At the far end of a motor-driven slide something must stop the carriage before it runs off its rail.

- Carriage: 27 mm wide, its top 13 mm above the base plate; it must stop where the rail ends.
- Base plate: two holes for M4, 12 mm apart across the rail and 5 mm beyond its end.
- An 8 mm lead screw ends just before this point, its axis 25 mm above the plate.
- If the home sensor fails, the drive pushes the carriage against the stop with up to 600 N.
- Quantity 300 a year, outdoors.

A plain block is enough. It is 13 mm high, so the carriage meets it over its full height, and it stays 8 mm below the lead screw. It is 32 mm wide, more than the carriage, and 10 mm thick, which puts the two M4 threads in its middle.

The worst push acts at the top edge: 600 × 13 = 7.8 N m. Over the 5 mm from screw to far edge that is 1,560 N, or 780 N a screw. The threads run right through, so there is no blind hole to tap.

It is milled from a sawn block of 6061-T6 and anodised.

The model, in build123d:

```python
"""Large rail stop."""

from collections import namedtuple
from build123d import *

PITCH = {2.5: 0.45, 3: 0.5, 4: 0.7, 5: 0.8, 6: 1, 8: 1.25}  # ISO 261 coarse
Family = namedtuple("Family", "name rail rail_pitch screw carriage holes axis top post feet motor lead")
Motor = namedtuple("Motor", "d length boss pcd screw shaft")
MOTOR_28 = Motor(28, 80, 14, 22, 3, 8)
LARGE = Family("Large", (12, 8), 25, 4, (46, 27, 13), (20, 20), 25, 42, (10, 32, 40), 12, MOTOR_28, 2)


def under(z, points):
    return [Pos(x, y, z) * Rot(180, 0, 0) for x, y in points]


UP = (0, 0, 1)
BELOW = (Align.CENTER, Align.CENTER, Align.MAX)


def outline(corners, radius=0):
    """A polygon with round corners; a corner may bring its own radius."""
    with BuildSketch() as sketch:
        Polygon(*[corner[:2] for corner in corners], align=None)
        for x, y, *own in corners:
            if r := own[0] if own else radius:
                fillet(sketch.vertices().sort_by_distance((x, y, 0))[0], r)
    return sketch.sketch


def box(x0, y0, x1, y1):
    return [(x0, y0), (x1, y0), (x1, y1), (x0, y1)]


def slab(corners, thickness, radius=0, z=0, mode=Mode.ADD):
    extrude(Pos(0, 0, z) * outline(corners, radius), thickness, dir=UP, mode=mode)


def drill(seats, d, depth):
    with Locations(*seats):
        Cylinder(d / 2, depth, align=BELOW, mode=Mode.SUBTRACT)


def tapped(seats, size, depth, blind=True):
    drill(seats, size, depth)
    if blind:
        drill(seats, size - PITCH[size], depth + 3 * PITCH[size])


family = LARGE

t, w, _ = family.post
with BuildPart() as stop:
    slab(box(0, -w / 2, t, w / 2), family.carriage[2], 2)
    tapped(under(0, [(t / 2, -family.feet / 2), (t / 2, family.feet / 2)]), family.screw, family.carriage[2], blind=False)

result = stop.part
```
